The frame hangs under a gripper's drive and holds the two linear guides on which its jaws slide. Take z from the drive's output face, pointing to the fingers, and x as the jaws' direction.

The drive is a 49 mm drum. Its six lugs end at z = -7, with M2 threads on a 53.2 mm circle from 0°. A pinion and two racks work on the axis between the guides.

Each guide carriage is 30.8 mm long and 20 mm wide, centred on x = 0, z = 13. Its back lies at y = +26 or -26 and has four M3 threads, 10 mm apart along x and 15 mm along z, and only 2.8 mm deep. The rails run out past both ends. A jaw gripping at its very tip twists its carriage on that face with 10.1 N m.

Users also want a small camera bracket on either side, on two M2.5 screws 25 mm apart. 400 frames a year, for indoor use.

What matters most is that the two guide faces are parallel and square to the drive. I mill the frame from one block of 6061-T6 and anodise it black. A single slot, 52 mm wide and open at both ends, makes both faces and lets the rails run through. Its 3 mm corner radii end at z = 3, just where the carriages begin.

The side walls are 7 mm thick. The carriage threads are short, so the heads are sunk to leave 3.4 mm of grip: an M3 × 6 screw then enters 2.6 mm and can't bottom. The 10.1 N m puts 10.1 / (4 × 0.009) = 280 N across each screw.

The walls run to z = 25, 2 mm past the carriages. The lower screws lie at z = 20.5, so if the walls ended with the carriages, at z = 23, their 6 mm counterbores would break out of the end by 0.5 mm, and the heads would overhang it by 0.25 mm. The further 2 mm leave 1.5 mm of metal beside each counterbore.

Above the slot is a 7 mm ring with a 49.1 mm bore, which centres on the drum. It is 59 mm across, so that the M2 heads stand on metal, with 4.8 mm under them. The camera's threads go into the walls' outer faces.

The model, in FreeCAD:

```python
"""Gripper frame. Here the drive's output face lies at z = 95, not at 0."""

import math
import FreeCAD as App
import Part
from FreeCAD import Vector

SLIDE = 0.1  # clearance of a lid in its case, or of a case in a closed seat, on the diameter
LEAD = 0.3
PITCH = {2: 0.4, 2.5: 0.45, 3: 0.5, 4: 0.7}
CLEAR = {2: 2.4, 2.5: 2.9, 3: 3.4, 4: 4.5, 6: 8}
COUNTERBORE = {2: 4.3, 2.5: 5, 3: 6, 4: 8}


class SMALL:
    d = 49


class GRIP_LUGS:
    count = 6
    circle = 26.6
    screw = 2


class FRAME:
    top = 88
    plate = 95
    bottom = 120  # 1.5 past the counterbores of the carriages' lower screws
    r = 29.5
    half_x = 18
    half_y = 33
    corner = 3
    gap = 26
    arch = 3
    pilot = SMALL.d + SLIDE


class RAIL:
    z = 108
    holes = (10, 15)


Y = Vector(0, 1, 0)
Z = Vector(0, 0, 1)


def polar(r, angle, z=0):
    return Vector(r * math.cos(math.radians(angle)), r * math.sin(math.radians(angle)), z)


def around(count, first=0):
    return [first + 360 * k / count for k in range(count)]


def plain(at, along, d, depth, kind="drill"):
    body = Part.makeCylinder(d / 2, depth + 0.6, at - along * 0.6, along)
    if kind == "flat":
        return body
    return body.fuse(Part.makeCone(d / 2, 0, 0.3 * d, at + along * depth, along))


def tapped(at, along, m, thread):
    """A tapped hole, drilled two pitches deeper than its thread."""
    core = plain(at, along, m - PITCH[m], thread + 2 * PITCH[m])
    return plain(at, along, m, thread, "flat").fuse(core)


def led_seat(d, floor, out, depth):
    """A round seat, from its floor out to a mouth with a lead-in."""
    r = d / 2
    seat = Part.makeCylinder(r, depth - LEAD, floor, out)
    lead = Part.makeCone(r, r + LEAD + 0.3, LEAD + 0.3, floor + out * (depth - LEAD), out)
    return seat.fuse(lead)


FRAME_SCREWS = [polar(GRIP_LUGS.circle, t, FRAME.plate - 2.2) for t in around(GRIP_LUGS.count)]
CARRIAGE_GRIP = 3.4  # metal under the heads of the carriage's screws


def frame_outline():
    """A rounded rectangle joined to a disc, with fillets where they meet."""
    x, y, c = FRAME.half_x, FRAME.half_y, FRAME.corner
    fillet = 4.2
    reach = FRAME.r + fillet
    angle = math.degrees(math.acos((x + fillet) / reach))
    low, high = polar(reach, -angle), polar(reach, angle)  # centres of the fillets
    half = [
        Part.LineSegment(Vector(c - x, -y, 0), Vector(x - c, -y, 0)),
        Part.Arc(Vector(x - c, -y, 0), Vector(x - c, c - y, 0) + polar(c, -45), Vector(x, c - y, 0)),
        Part.LineSegment(Vector(x, c - y, 0), Vector(x, low.y, 0)),
        Part.Arc(Vector(x, low.y, 0), low - polar(fillet, -angle / 2), polar(FRAME.r, -angle)),
        Part.Arc(polar(FRAME.r, -angle), polar(FRAME.r, 0), polar(FRAME.r, angle)),
        Part.Arc(polar(FRAME.r, angle), high - polar(fillet, angle / 2), Vector(x, high.y, 0)),
        Part.LineSegment(Vector(x, high.y, 0), Vector(x, y - c, 0)),
        Part.Arc(Vector(x, y - c, 0), Vector(x - c, y - c, 0) + polar(c, 45), Vector(x - c, y, 0)),
    ]
    edges = [e.toShape() for e in half]
    edges += [e.rotated(Vector(0, 0, 0), Z, 180) for e in edges]
    return Part.Face(Part.Wire(edges))


def carriage_screws():
    return [(x * RAIL.holes[0] / 2, RAIL.z + z * RAIL.holes[1] / 2) for x in (-1, 1) for z in (-1, 1)]


def frame_holes():
    wall = FRAME.half_y - FRAME.gap
    holes = []
    for p in FRAME_SCREWS:
        holes.append(plain(p + Z * 5, Z * -1, COUNTERBORE[GRIP_LUGS.screw], 5, "flat"))
        holes.append(plain(p, Z * -1, CLEAR[GRIP_LUGS.screw], p.z - FRAME.top + 1))
    for way in (1, -1):
        face = way * FRAME.half_y
        inward = Y * -way
        for x, z in carriage_screws():
            holes.append(plain(Vector(x, face, z), inward, COUNTERBORE[3], wall - CARRIAGE_GRIP, "flat"))
            holes.append(plain(Vector(x, face, z), inward, 3.2, wall + 1))
        holes += [tapped(Vector(x, face, RAIL.z + 2), inward, 2.5, 4) for x in (-12.5, 12.5)]  # for a camera's bracket
    return holes + [plain(polar(FRAME.r, t, FRAME.plate - 3), polar(1, t) * -1, 1.6, 2) for t in (-10, -19, -30)]


outline = frame_outline()
outline.translate(Z * FRAME.top)
frame = outline.extrude(Z * (FRAME.bottom - FRAME.top))

gap = Part.makeBox(2 * FRAME.half_y, 2 * FRAME.gap, FRAME.bottom, Vector(-FRAME.half_y, -FRAME.gap, FRAME.plate))
gap = gap.makeFillet(FRAME.arch, [e for e in gap.Edges if abs(e.CenterOfMass.z - FRAME.plate) < 0.01 and abs(e.CenterOfMass.x) < 0.01])
frame = frame.cut(gap)

frame = frame.cut(led_seat(FRAME.pilot, Z * (FRAME.plate + FRAME.arch), Z * -1, FRAME.plate + FRAME.arch - FRAME.top))
for hole in frame_holes():
    frame = frame.cut(hole)

result = frame.removeSplitter()
Part.show(result)
```
